A pool robot's propeller lifts 15 m³ of water an hour out through the top. Design the duct round it, with a guard that keeps a 12 mm test finger from the blades.

All depths are below the underside of the deck's outlet ring, which has a 74 mm hole. The propeller is 71 mm across, and its blades turn between 49 and 64 mm down. The suction chamber's cover lies 42 to 44.5 mm down, and the duct passes its 80.6 mm hole closely enough to keep the chamber's suction. The motor's seal boss comes up to 87 mm. Three deck bosses, 6 mm across with 2.5 mm pilots, end 10 mm down on a 48 mm radius, at 30, 150 and 270 degrees. The guard gets full sun. Volume is 10,000 a year.

Duct and guard are one ASA moulding, so there is no joint above the propeller. The duct is 70.5 mm long and starts below the blades with a flared mouth. Its bore is 74 mm at the narrowest and opens slightly downward for draft, which leaves about 2 mm at the blade tips. Where it passes the chamber cover the gap is 0.3 mm, small enough to need no seal.

Sixteen radial vanes join the wall to an 18 mm hub. The widest round gap between them is about 10.5 mm; with thirteen it would be nearly 13 mm and the finger would pass. The vanes are under 2 mm thick, so they leave 3,200 mm² open and the water passes at 1.3 m/s. Their feet end 35 mm above the blades.

Three ears, 2.5 mm thick, go under the deck's bosses. The mould parts at their level: the cavity forms the guard, the core the duct.

The model, in FreeCAD:

```python
"""Discharge nozzle. Z is up, and the underside of the deck's outlet ring is at Z = 274.5."""

import math
import FreeCAD as App
import Part
from FreeCAD import Vector

THIN = 2.5
DUCT_D = 74
VANES = 16
VANE_T = 1.6
VANE_H = 14
HUB_D = 18
GRILLE_Z, DUCT_FOOT = 274.5, 204
DUCT_EAR_R, DUCT_EAR_Z, DUCT_EARS = 48, 262, (30, 150, 270)

Z = Vector(0, 0, 1)


def oblong(u0, u1, v0, v1, z):
    corners = [(u0, v0), (u1, v0), (u1, v1), (u0, v1), (u0, v0)]
    return Part.makePolygon([Vector(u, v, z) for u, v in corners])


def ear_outline(u0, u1, v, r, z):
    """An ear's closed outline, v to each side of the X axis, with its outer corners rounded."""
    m = r * math.sqrt(0.5)
    a, b = Vector(u0, -v, z), Vector(u1 - r, -v, z)
    c, d = Vector(u1, r - v, z), Vector(u1, v - r, z)
    e, f = Vector(u1 - r, v, z), Vector(u0, v, z)
    return Part.Wire([
        Part.LineSegment(a, b).toShape(),
        Part.Arc(b, Vector(u1 - r + m, r - v - m, z), c).toShape(),
        Part.LineSegment(c, d).toShape(),
        Part.Arc(d, Vector(u1 - r + m, v - r + m, z), e).toShape(),
        Part.LineSegment(e, f).toShape(),
        Part.LineSegment(f, a).toShape(),
    ])


def lean(height, draft):
    return height * math.tan(math.radians(draft))


def turned(*profile):
    """A round body from its half section, given as (radius, height)."""
    points = [Vector(r, 0, z) for r, z in profile + profile[:1]]
    return Part.Face(Part.makePolygon(points)).revolve(Vector(0, 0, 0), Z, 360)


bore, waist = DUCT_D / 2, GRILLE_Z - VANE_H

wall = turned((bore + 0.15, GRILLE_Z), (bore, waist), (bore + 0.55, DUCT_FOOT + 2), (bore + 1.5, DUCT_FOOT), (bore + 2.7, DUCT_FOOT), (bore + 3.3, DUCT_EAR_Z), (bore + 3.15, GRILLE_Z))
hub = turned((0, GRILLE_Z + 1), (HUB_D / 2 - 1.5, GRILLE_Z + 0.8), (HUB_D / 2, GRILLE_Z - 0.5), (HUB_D / 2 + 0.2, waist), (HUB_D / 2 - 2, waist), (HUB_D / 2 - 2.2, GRILLE_Z - 1.6), (0, GRILLE_Z - 1.4))

height = VANE_H - 0.8
inset = lean(height, 0.6)
u0, u1, v = HUB_D / 2 - 1, bore + 1.5, VANE_T / 2 + 0.15
vane = Part.makeLoft([
    oblong(u0, u1, -v, v, waist),
    oblong(u0 + inset, u1 - inset, -v + inset, v - inset, waist + height),
], True, True)
vanes = [vane.rotated(Vector(0, 0, 0), Z, 360 * k / VANES) for k in range(VANES)]

inset = lean(THIN, 1)
u0, u1 = bore + 1.5, DUCT_EAR_R + 5
ear = Part.makeLoft([
    ear_outline(u0, u1, 5, 3, DUCT_EAR_Z),
    ear_outline(u0 + inset, u1 - inset, 5 - inset, 3 - inset, DUCT_EAR_Z + THIN),
], True, True)
ear = ear.cut(Part.makeCylinder(3.4 / 2, THIN + 2, Vector(DUCT_EAR_R, 0, DUCT_EAR_Z - 1)))
ears = [ear.rotated(Vector(0, 0, 0), Z, a) for a in DUCT_EARS]

result = wall.multiFuse([hub] + vanes + ears).removeSplitter()
Part.show(result)
```
